- The outer magnetic path of a three-phase transformer core. It surrounds two finished inner loops and forms half of each outer leg.
- Datum: the middle of the pair of inner loops.
- The pair measures 376 wide and 355 high over its steel bands, and 150 deep. Its outer corners have a radius of 50.
- Two insulated bolts, 13.5 over their sleeves, pass from front to rear in the lower corner gaps, at 179.5 to each side and 168.5 below the datum.
- Two finished coils must end up round its upright sides. Their openings end 225 from the datum.
- Clamps grip the lower yoke only.
- Peak flux 8.5 mWb at 60 Hz; low loss wanted.
- Varnished and baked after assembly.
- 400 a year.

Flux and room set the section. The coil openings end at 225 and the window's side is at 188.5, so a build of 35 leaves 1.5 of play. With strip 150 wide and about 96% steel, that is 50.4 cm², and 8.5 mWb gives about 1.7 T. Grain-oriented strip, 0.3 thick, takes that along its grain.

The loop is wound, pressed rectangular and annealed. The window is 377 x 356, 1 larger each way than the banded pair.

Its corners have a radius of only 6, because the bolts need the gaps. Each bolt's axis lies 9 from both window faces, which leaves 2.2 between them and the sleeve. A radius of 15 would leave 6.5 from axis to steel, less than the sleeve's 6.75.

To pass through finished coils, every turn is cut once. The cuts lie in the lower yoke, where the clamps are. They fall in 26 packets, stepped by 7 in two flights of 13, so that flux crosses into neighbouring turns instead of one wide gap.

The part in CadQuery (millimetres):

```python
"""Outer core loop. Lies round both inner loops and makes up the two outer legs.
Origin: the loop's own middle, 0.5 above the middle of the inner pair, which stands on the window's lower face; z is up."""

import cadquery as cq

BUILD = 35
STRIP_W = 150
WINDING_H, MARGIN = 240, 10
COIL_H = WINDING_H + 2 * MARGIN


def grown(outline, by):
    """An outline (half width, half depth, corner radius) with a layer wound on it."""
    return tuple(round(size + by, 2) for size in outline)


COIL_PITCH = 188
BLOCK_T = 12
OUTER_WINDOW_R = 6
LOOP_PLAY, YOKE_PLAY = 1, 2  # room for bands and lacing between the loops, in each leg and in both yokes together
WINDOW_H = COIL_H + 2 * BLOCK_T
CORE_W, CORE_H = 2 * COIL_PITCH + 2 * BUILD + LOOP_PLAY, WINDOW_H + 4 * BUILD + YOKE_PLAY
JOINT_BOOKS, JOINT_STEPS, JOINT_LAP, JOINT_GAP = 2, 13, 7, 1.5  # step-lap joint: flights of butts, each through about four turns


def layer(inside, build):
    """The ring that a layer fills round an outline."""
    outer, inner = (
        cq.Workplane("XY").box(2 * x, STRIP_W, 2 * y).edges("|Y").fillet(r)
        for x, y, r in (grown(inside, build), inside)
    )
    return outer.cut(inner)


window_w = CORE_W - 2 * BUILD
window_h = CORE_H - 2 * BUILD
window_r = OUTER_WINDOW_R

packets = JOINT_BOOKS * JOINT_STEPS
packet_t = BUILD / packets
joint = (
    cq.Workplane("XZ")
    .pushPoints([((n % JOINT_STEPS - JOINT_STEPS // 2) * JOINT_LAP, -window_h / 2 - (n + 0.5) * packet_t) for n in range(packets)])
    .box(JOINT_GAP, packet_t, STRIP_W)
)
loop = layer((window_w / 2, window_h / 2, window_r), BUILD).cut(joint)

result = loop
```
